We need the insulation between one side of a coil and the stator core of a servo motor on a 200 V class drive. Each of the twelve teeth needs two, so 2.4 million a year.

Take the motor's axis as datum and x along the tooth's centreline. The tooth's flank is 3.5 from that line, from x = 25.3 under the tip to x = 33.2 at the yoke. The next segment begins at a plane through the axis, 15° from the centreline, and the slot's mouth there is 2.6 wide in all. The stack is 37.8 long.

The coil is wound with the slot still open. Afterwards the insulation must also part this coil from its neighbour and close the mouth. Keep at least 2.2 mm of surface path from wire to core at both ends. The winding runs at about 120 °C and is varnished.

The liner has to be thin, because every tenth of a millimetre comes out of the copper's room. I use 0.2 mm PET film, cut on a steel-rule die and folded hot over a form, which suits millions of identical pieces.

Its section follows the slot: under the tooth's tip, along the flank, then along the yoke. A flap at each end stays open for winding and is folded shut afterwards. The long flap runs beside the joint to the next segment, closes the mouth and parts the two coils. The short one tucks under it with a 2 mm overlap, so no straight gap is left between phases.

The film is 42.4 long and stands 2.3 out of the stack at each end. With its thickness, that makes a 2.5 mm path from wire to core. The folds have a 0.4 mm outer radius to match the slot's corners. PET leaves little margin above 120 °C, so the winding's temperature has to be checked in test.

The part in build123d (millimetres):

```python
"""Slot liner. Wraps one side of a coil. Its flaps are folded shut after winding: they part the phases and close the slot's mouth."""

from math import cos, radians, sin, tan
from build123d import *

TEETH = 12
STATOR_SHEET = 0.35
STATOR_SHEETS = 108
TOOTH_W = 7
SLOT_IN = 25.3
SLOT_OUT = 33.2
SLOT_R = 0.4
LINER_T, LINER_CUFF, FLAP_GAP, FLAP_END, FLAP_LAP = 0.2, 2.3, 0.05, 31.5, 2  # 2.5 of creepage from wire to core
STACK_L = STATOR_SHEET * STATOR_SHEETS
HALF_TOOTH = 180 / TEETH


def turned(point, angle):
    c, s = cos(radians(angle)), sin(radians(angle))
    return point[0] * c - point[1] * s, point[0] * s + point[1] * c


def beside_joint(x, gap):
    """The point at x that lies gap short of the joint between this segment and the next."""
    return x, x * tan(radians(HALF_TOOTH)) - gap / cos(radians(HALF_TOOTH))


def liner_points(inset=0.0):
    """The liner's outer face: long flap, under the tooth's tip, along flank and yoke, short flap."""
    tip, yoke, flank = SLOT_IN + inset, SLOT_OUT - inset, TOOTH_W / 2 + inset
    over, under = FLAP_GAP + inset, 2 * FLAP_GAP + LINER_T + inset
    return [turned((FLAP_END + FLAP_LAP, -over), HALF_TOOTH), beside_joint(tip, over), (tip, flank), (yoke, flank),
            beside_joint(yoke, under), turned((FLAP_END, -under), HALF_TOOTH)]


with BuildPart() as liner:
    with BuildSketch() as section:
        Polygon(*liner_points(), *liner_points(LINER_T)[::-1], align=None)
        for inset in (0, LINER_T):
            fillet([section.vertices().sort_by_distance((*fold, 0))[0] for fold in liner_points(inset)[1:-1]], SLOT_R - inset)
    extrude(amount=STACK_L + 2 * LINER_CUFF)

result = liner.part
```
